The first gear of a finger-driven train sits on a turning arbor and drives a 12-tooth pinion three times as fast. The pinion has module 0.3, profile shift 0.5, tip diameter 4.3 mm and root diameter 2.85 mm, and its axis is 7.35 mm away. Measured forward from the front face of the arbor's fixed bearing boss, 3.6 mm in diameter, the pinion runs from -3.6 mm to 1.1 mm and a shoulder on the arbor stands at 1.9 mm. Between boss and shoulder the arbor has a knurled seat of 2.28 mm. The arm that carries the boss lies 0.7 mm behind its face. The wheel must carry 20 N mm and run with light grease; 20 a year.

Three times 12 gives 36 teeth at module 0.3. Acetal is hobbed cleanly, runs well on a brass boss, and lets a knurl bite into it.

Only 1.1 mm of pinion stands in front of the boss, too little for a good face width. So the back of the wheel is recessed, 4.5 mm across and 0.55 mm deep, and the rim reaches back round the boss. The rim is then 1.5 mm wide and still clears the arm by 0.2 mm. The recess floor runs on the boss with 0.05 mm of play.

A 3.8 mm hub, 0.9 mm long, reaches to the arbor's shoulder and makes the bore 1.85 mm long. The bore is 2.2 mm, 0.08 mm tight on the knurl. Ten flutes are milled round the hub.

The tip diameter is 11.5 mm, 0.1 mm over standard, for more tooth overlap. The teeth are thinned by 0.09 mm for backlash.

CAD program (build123d, mm):

```python
"""Spur wheel. Its z runs forward from the back of the rim, 0.5 mm behind the boss's front face.
SPUR_BACK, BOSS_FRONT and HUB_TOP are counted backward from a plane 1.4 mm behind that face."""

from math import acos, cos, pi, radians, sin, tan
from build123d import *

EDGE = 0.1  # lead-in on the bore's front end
END_PLAY = 0.05
PRESSURE_ANGLE = 20
SPUR_MODULE = 0.3
SPUR_TEETH = 36
SPUR_D = 11.5  # long tips, for the contact ratio
SPUR_THINNING = 0.09
SPUR_BACK = -0.9
SPUR_WIDTH = 1.5
SPUR_BORE = 2.2  # reamed
HUB_D = 3.8
HUB_LENGTH = 0.9
HUB_TEETH = 10
HUB_ROOT_D = 3.2
FLUTE_D = 1.5  # the hub's idle teeth are left between milled flutes, as a hob has no run-out there
RECESS_D = 4.5  # its floor runs on the bearing boss
BOSS_FRONT = -1.4
HUB_TOP = SPUR_BACK - SPUR_WIDTH - HUB_LENGTH
RECESS_DEPTH = SPUR_BACK - BOSS_FRONT + END_PLAY


def polar(radius, angle):
    return radius * cos(angle), radius * sin(angle)


def rims(piece, d, depth):
    return [e for e in piece.edges().filter_by(GeomType.CIRCLE) if abs(2 * e.radius - d) < 1e-6 and abs(e.arc_center.Z + depth) < 1e-6]


def tooth_gap(module, teeth, shift, thinner=0, deeper=0):
    """The gap between two involute teeth, on +X, with a round root."""
    alpha = radians(PRESSURE_ANGLE)
    pitch = module * teeth / 2
    base = pitch * cos(alpha)
    width = module * (pi / 2 - 2 * shift * tan(alpha)) + thinner
    low, high = pitch + (shift - 1) * module - deeper, pitch + (shift + 1.2) * module
    start = max(low, base)
    flank = []
    for k in range(7):
        r = start + (high - start) * k / 6
        roll = acos(base / r)
        flank.append(polar(r, width / pitch / 2 + tan(roll) - roll - tan(alpha) + alpha))
    (x0, y0), (x1, y1) = [size * low / start for size in flank[0]], flank[-1]
    with BuildSketch() as gap:
        with BuildLine():
            for side in (1, -1):
                Spline(*[(x, side * y) for x, y in flank])
                if low < base:
                    Line((x0, side * y0), (flank[0][0], side * flank[0][1]))
            ThreePointArc((x0, y0), (low - module / 4, 0), (x0, -y0))
            Polyline((x1, y1), (high + module, 0), (x1, -y1))
        make_face()
    return gap.sketch


def toothed(d, teeth, shift, thinner=0, deeper=0):
    """A spur gear's outline, with a gap on +X."""
    gap = tooth_gap(SPUR_MODULE, teeth, shift, thinner, deeper)
    with BuildSketch() as outline:
        Circle(d / 2)
        with PolarLocations(0, teeth):
            add(gap, mode=Mode.SUBTRACT)
    return outline.sketch


wheel = toothed(SPUR_D, SPUR_TEETH, 0, SPUR_THINNING)
with BuildPart() as gear:
    extrude(wheel, amount=SPUR_WIDTH)
    with BuildSketch(Plane.XY.offset(SPUR_WIDTH)):
        Circle(HUB_D / 2)
        with PolarLocations((HUB_ROOT_D + FLUTE_D) / 2, HUB_TEETH):
            Circle(FLUTE_D / 2, mode=Mode.SUBTRACT)
    extrude(amount=HUB_LENGTH)
    with BuildSketch():
        Circle(RECESS_D / 2)
    extrude(amount=RECESS_DEPTH, mode=Mode.SUBTRACT)
    Hole(SPUR_BORE / 2)
    chamfer(rims(gear, SPUR_BORE, HUB_TOP - SPUR_BACK), EDGE)

result = gear.part
```
